- Left front body cover of a scooter, and the front left support for its luggage case.
- Datum: x from the centre plane, y rearward from the steering axis, z from the floor.
- Frame plate: outer face x = 53, with a 6 mm locating hole at y = 60, z = 300.
- Deck: top z = 339, with M4 threads at x = 38, y = 80 and 145.
- Case: underside z = 344; its recess starts at y = 26 with a 44 mm corner radius. Its side lid, from x = 58 outward, must hang free. Its keel, between x = −31.5 and 31.5 and from y = 79 rearward, hangs down to z = 340 between this cover and the right one.
- Camera: rounded bar 112 × 20 mm, centred at x = 0, z = 305, front at y = −46.5.
- Neighbouring covers meet it at x = 0, y = 163 and z = 416.
- A folded footrest fills x = 82–114, z = 248.5–275 from y = 153 rearward.
- Fork parts turning below reach about z = 270 within 85 mm of the steering axis; farther out their top slopes down, to about z = 235 at 145 mm.
- Rain; 20 a year, painted to order.

This cover curves two ways and needs an inward flange, a peg and a camera opening. PA12 printing makes them together without tooling, which suits 20 painted pieces a year.

The skin is 3.3 mm thick at the flanks. Along the case recess it turns inward. Under the case this return is 5 mm thick and fills the gap between deck and case, so the weight passes straight into the deck. Outside x = 57 its top drops 0.6 mm to free the lid.

Two screws go down through the ledge, with their heads sunk, and the case hides them. A 10 mm peg reaches from the skin to the frame plate; its 5.7 mm end enters the 6 mm hole and locates the lower flank.

The camera opening has 0.4 mm clearance all round, and the skin swells forward to meet the camera. Seams are 0.6 mm. A notch in the rear edge clears the footrest.

The model, in FreeCAD:

```python
"""Nose cover left."""

import math

import FreeCAD as App
import Part
from FreeCAD import Vector

WALL, SEAM = 3, 0.6
FRONT, CROWN_R, BACK = -43, 330, 453
SILL_HALF = 84
BELT_Z = 416
SHOULDER = [(316, 84, 27), (322, 83.6, 27), (328, 81.5, 26), (336, 76.6, 23), (344, 71, 20), (352, 65.6, 16), (360, 62, 13), (368, 60.4, 11), (376, 60, 10)]  # z, half width, front corner radius
SILL_SEAMS = (163, 261)
SILL_EDGE = [(-60, 273), (40, 273, 60), (163, 225, 10), (261, 225, 10), (378, 272, 60), (470, 272)]
CRADLE_Y, CRADLE_Z, CRADLE_R = (26, 382), 344, 44
FLANGE_X, FLANGE_T, LEDGE_T = 32, 2.5, 5  # the covers' return along the cradle
COVER_SCREW_X, COVER_SCREW_Y = 38, (80, 145, 185, 240, 280, 330)
COVER_PEGS = [(60, 300), (250, 303), (428, 283)]  # y, z of the pegs that enter the side plates
CAMERA_Z, CAMERA_W, CAMERA_H, CAMERA_Y = 305, 112, 20, (-46, -28)
CAMERA_POD = [(CAMERA_Y[0], 3), (-30, 12)]  # the pod blends into the nose: y, and its width round the camera
CASE_HALF = 58
TREAD_Y = (153, 271)
TREAD_Z = (248.5, 275)
PLATE_X = 50
PLATE_T = 3
PLATE_OUT = PLATE_X + PLATE_T

SIDE_VIEW = App.Rotation(Vector(1, 1, 1), 120)  # x, y of the drawing become y, z
FRONT_VIEW = App.Rotation(Vector(1, 0, 0), 90)  # x, y of the drawing become x, z


def outline(corners):
    """The face inside a list of corners, each rounded by its radius."""
    points, ends = [Vector(*c[:2]) for c in corners], []
    for k, (corner, p) in enumerate(zip(corners, points)):
        a = (points[k - 1] - p).normalize()
        b = (points[(k + 1) % len(points)] - p).normalize()
        r = corner[2] if len(corner) > 2 else 0
        if r:
            half = a.getAngle(b) / 2
            mid = p + (a + b).normalize() * (r / math.sin(half) - r)
            ends.append((p + a * (r / math.tan(half)), mid, p + b * (r / math.tan(half))))
        else:
            ends.append((p, None, p))
    edges = []
    for (start, mid, end), (following, _, _) in zip(ends, ends[1:] + ends[:1]):
        if mid is not None:
            edges.append(Part.Arc(start, mid, end).toShape())
        if (following - end).Length > 1e-6:
            edges.append(Part.LineSegment(end, following).toShape())
    return Part.Face(Part.Wire(edges))


def slab(u0, u1, v0, v1, r=0):
    return outline([(u0, v0, r), (u1, v0, r), (u1, v1, r), (u0, v1, r)])


def rod(d, start, end):
    way = Vector(*end) - Vector(*start)
    return Part.makeCylinder(d / 2, way.Length, Vector(*start), way)


def across(face, x0, x1):
    """A side view (y, z), drawn out from x0 to x1."""
    face.Placement = App.Placement(Vector(x0, 0, 0), SIDE_VIEW)
    return face.extrude(Vector(x1 - x0, 0, 0))


def along(face, y0, y1):
    """A front view (x, z), drawn out from y0 to y1."""
    face.Placement = App.Placement(Vector(0, y0, 0), FRONT_VIEW)
    return face.extrude(Vector(0, y1 - y0, 0))


def body_plan(half, corner, wall, z):
    """The body seen from above: a crowned front, straight flanks and a flat back."""
    half, front, back, crown = half - wall, FRONT + wall, BACK - wall, CROWN_R - wall
    r, back_r = corner - wall, corner / 4 + 7 - wall
    centre = front + crown
    # the front corner is tangent to the flank and to the crown
    corner_x = half - r
    corner_y = centre - math.sqrt((crown - r)**2 - corner_x**2)
    angle = math.atan2(corner_y - centre, corner_x)
    crown_x, crown_y = crown * math.cos(angle), centre + crown * math.sin(angle)
    mid_x, mid_y = corner_x + r * math.cos(angle / 2), corner_y + r * math.sin(angle / 2)
    bulge = back_r * (1 - math.sqrt(0.5))

    def p(x, y):
        return Vector(x, y, z)

    return Part.Wire([
        Part.LineSegment(p(half, corner_y), p(half, back - back_r)).toShape(),
        Part.Arc(p(half, back - back_r), p(half - bulge, back - bulge), p(half - back_r, back)).toShape(),
        Part.LineSegment(p(half - back_r, back), p(back_r - half, back)).toShape(),
        Part.Arc(p(back_r - half, back), p(bulge - half, back - bulge), p(-half, back - back_r)).toShape(),
        Part.LineSegment(p(-half, back - back_r), p(-half, corner_y)).toShape(),
        Part.Arc(p(-half, corner_y), p(-mid_x, mid_y), p(-crown_x, crown_y)).toShape(),
        Part.Arc(p(-crown_x, crown_y), p(0, front), p(crown_x, crown_y)).toShape(),
        Part.Arc(p(crown_x, crown_y), p(mid_x, mid_y), p(half, corner_y)).toShape(),
    ])


def body(wall=0):
    low, high = SHOULDER[0], SHOULDER[-1]
    plans = [body_plan(half, corner, wall * 1.1, z) for z, half, corner in SHOULDER]
    shoulder = Part.makeLoft(plans, True, False, False, 8)
    z0, z1 = 200 - wall, BELT_Z + 10 + wall
    bottom = Part.Face(body_plan(*low[1:], wall * 1.1, z0)).extrude(Vector(0, 0, low[0] - z0))
    top = Part.Face(body_plan(*high[1:], wall * 1.1, high[0])).extrude(Vector(0, 0, z1 - high[0]))
    return shoulder.fuse(bottom).fuse(top)


def cradle(side=0, floor=0):
    """The room for the case, grown at its sides and floor."""
    y0, y1, z, r = CRADLE_Y[0] - side, CRADLE_Y[1] + side, CRADLE_Z - floor, CRADLE_R + side
    return outline([(y0, 700), (y0, z, r), (y1, z, r), (y1, 700)])


def camera_outline(by):
    w, h = CAMERA_W / 2 + by, CAMERA_H / 2 + by
    return slab(-w, w, CAMERA_Z - h, CAMERA_Z + h, h)


def camera_pod():
    wires = []
    for y, by in CAMERA_POD:
        face = camera_outline(by)
        face.Placement = App.Placement(Vector(0, y, 0), FRONT_VIEW)
        wires.append(face.OuterWire)
    pod = Part.makeLoft(wires, True, True)
    rim = [e for e in pod.Edges if abs(e.CenterOfMass.y - CAMERA_Y[0]) < 0.01]
    return pod.makeFillet(2.5, rim)


def lower_skin():
    """The left half of the body below the belt seam, with its return flange along the cradle."""
    room = body(WALL).cut(across(cradle(FLANGE_T, LEDGE_T), FLANGE_X, 100))
    skin = body().fuse(camera_pod()).cut(room)
    # the case stands on its shell, and its lids hang free
    case = across(cradle(), -100, 100).fuse(across(cradle(floor=SEAM), CASE_HALF - 1, 100)).removeSplitter()
    skin = skin.cut(case)
    skin = skin.common(across(outline(SILL_EDGE + [(470, BELT_Z - SEAM / 2), (-60, BELT_Z - SEAM / 2)]), SEAM / 2, 100))
    skin = skin.cut(across(slab(TREAD_Y[0] - 1.5, TREAD_Y[1] + 6, TREAD_Z[0] - 1, TREAD_Z[1] + 1, 5), 70, 100))
    for y in COVER_SCREW_Y:
        skin = skin.cut(rod(4.5, (COVER_SCREW_X, y, CRADLE_Z - 8), (COVER_SCREW_X, y, CRADLE_Z)))
        skin = skin.cut(rod(8.6, (COVER_SCREW_X, y, CRADLE_Z - 2.6), (COVER_SCREW_X, y, CRADLE_Z + 1)))
    for y, z in COVER_PEGS:
        skin = skin.fuse(rod(10, (PLATE_OUT, y, z), (SILL_HALF - 2, y, z)))
        skin = skin.fuse(rod(5.7, (PLATE_X, y, z), (PLATE_OUT, y, z)))
    return skin


def make_nose_cover_left():
    nose = Part.makeBox(101, SILL_SEAMS[0] - SEAM / 2 + 60, 300, Vector(-1, -60, 200))
    cover = lower_skin().common(nose)
    return cover.cut(along(camera_outline(0.4), -50, CAMERA_Y[1] + 3).removeSplitter())


result = make_nose_cover_left()
Part.show(result)
```
